Inside a sweeper's litter bin, air leaves through a 146 mm port in the front wall, and leaves and paper must not follow it to the filters. From the port's centre, a solid partition stands 160 mm to one side, reaching 230 mm back from the front wall, 150 mm down and 153 mm up. The bin's side wall is 176 mm to the other side, with a small bend radius in the front corner, and the lid's underside is 159.5 mm above. The flow is 0.35 m³/s, wet and gritty, and the bin is turned over to empty it. Make 150 a year.

Front wall, side wall, partition and lid already form four sides of a box round the port. The screen only has to add the floor and the back, so it is one sheet with a single bend: 336 mm wide, 225 mm deep and 298 mm high. It stops 5 mm inside the partition's edges, which leaves room for a weld.

The lid lies 6.5 mm above the top edges of the screen and the partition, and a sheet of paper too big for the holes could slip through there edge-on. So I ask the lid's designer for a strip of soft foam, 20 mm wide and 8 mm thick, glued under the lid along both edges and up to the seal round its rim. I keep the screen's top edge level with the partition's, so that both press 1.5 mm into the foam.

It has 836 round holes of 10 mm, staggered at 14 mm centres. Together they open 0.066 m², nearly four times the port's area. Air passes them at about 5 m/s, against 21 m/s in the port, so litter is held less firmly and can drop off when the bin is turned over.

Slots of 100 x 6 mm in the same areas would open slightly more, 0.071 m², but a leaf or scrap of paper less than 100 mm wide could slip through one edge-on and reach the filters.

I use 1.9 mm 304 stainless, laser-cut and folded, because wet grit would soon wear paint off the edges of the holes. The holes stay clear of the bend, so they do not distort in folding.

The part in build123d (millimetres):

```python
"""Leaf screen. With the partition (the baffle) and the lid it shuts in the bin's outlet, and keeps leaves and paper off the filters.
x runs from the partition to the side wall, y back from the front wall, z up from the road; the port's centre is at x = 160, z = 1060."""

from build123d import *

X, Y, Z = Vector(1, 0, 0), Vector(0, 1, 0), Vector(0, 0, 1)
SKIN = 1.9
SHEET = 3.04
PORT = (160, 1060)
BIN_HALF = 339
BIN_Z = (385, 1215)


def outline(points):
    """A polygon of (u, v) or (u, v, corner radius)."""
    with BuildSketch() as sketch:
        Polygon(*[p[:2] for p in points], align=None)
        for u, v, radius in (p for p in points if len(p) > 2 and p[2] > 0):
            fillet(sketch.vertices().sort_by_distance((u, v, 0))[0], radius)
    return sketch.sketch


def inset(points, by):
    """An open line of points moved to its left."""
    ways = [(Vector(*b[:2]) - Vector(*a[:2])).normalized() for a, b in zip(points, points[1:])]
    lefts = [Vector(-way.Y, way.X) for way in ways]
    moved = [Vector(*p[:2]) + (a + b) * (by / (1 + a.dot(b))) for p, a, b in zip(points, lefts[:1] + lefts, lefts + lefts[-1:])]
    return [(p.X, p.Y) for p in moved]


def bent(path, thickness, radius):
    """The section of folded sheet: the metal lies left of the path, each bend with that inside radius."""
    other = inset(path, thickness)
    left = [(b[0] - a[0]) * (c[1] - b[1]) > (b[1] - a[1]) * (c[0] - b[0]) for a, b, c in zip(path, path[1:], path[2:])]
    near = [path[0], *[(*p, radius + thickness * turn) for p, turn in zip(path[1:], left)], path[-1]]
    far = [other[0], *[(*p, radius + thickness * (not turn)) for p, turn in zip(other[1:], left)], other[-1]]
    return outline(near + far[::-1])


def slab(sketch, way, start, end, mode=Mode.ADD):
    """Extrudes a sketch along an axis. Its u and v are y, z along X; x, z along Y; x, y along Z."""
    plane = Plane.YZ if way == X else Plane.XZ if way == Y else Plane.XY
    extrude(Pos(way * start) * (plane * sketch), amount=end - start, dir=way, mode=mode)


BAFFLE_DEPTH, BAFFLE_Z = 230, (PORT[1] - 150, BIN_Z[1] - 2)  # the top edges of baffle and screen press into a foam strip under the lid
SCREEN_HOLE, SCREEN_PITCH, SCREEN_COLUMNS = 10, 14, 22  # round, so that no leaf wider than a hole slips through edge-on; holes in each row
SCREEN_ROW = SCREEN_PITCH * 3 ** 0.5 / 2  # from row to row, as they are staggered

width, back, low = BIN_HALF - SHEET, BAFFLE_DEPTH - 5, BAFFLE_Z[0] + 5
with BuildPart() as piece:
    slab(bent([(0, low), (back, low), (back, BAFFLE_Z[1])], SKIN, SKIN), X, 0, width)
    slab(outline([(0, 0), (width, 0, SHEET + 0.3), (width, BAFFLE_DEPTH), (0, BAFFLE_DEPTH)]), Z, *BIN_Z, Mode.INTERSECT)
    for wall, length in ((Plane((width / 2, back / 2, low), x_dir=X, z_dir=Z), back), (Plane((width / 2, back, (low + BAFFLE_Z[1]) / 2), x_dir=X, z_dir=-Y), BAFFLE_Z[1] - low)):
        rows = int(length / SCREEN_ROW) - 2
        with BuildSketch(wall):
            with Locations(*[(SCREEN_PITCH * (k - SCREEN_COLUMNS / 2 + 0.25 + row % 2 / 2), SCREEN_ROW * (row - (rows - 1) / 2)) for row in range(rows) for k in range(SCREEN_COLUMNS)]):
                Circle(SCREEN_HOLE / 2)
        extrude(amount=SKIN, mode=Mode.SUBTRACT)

result = piece.part
```
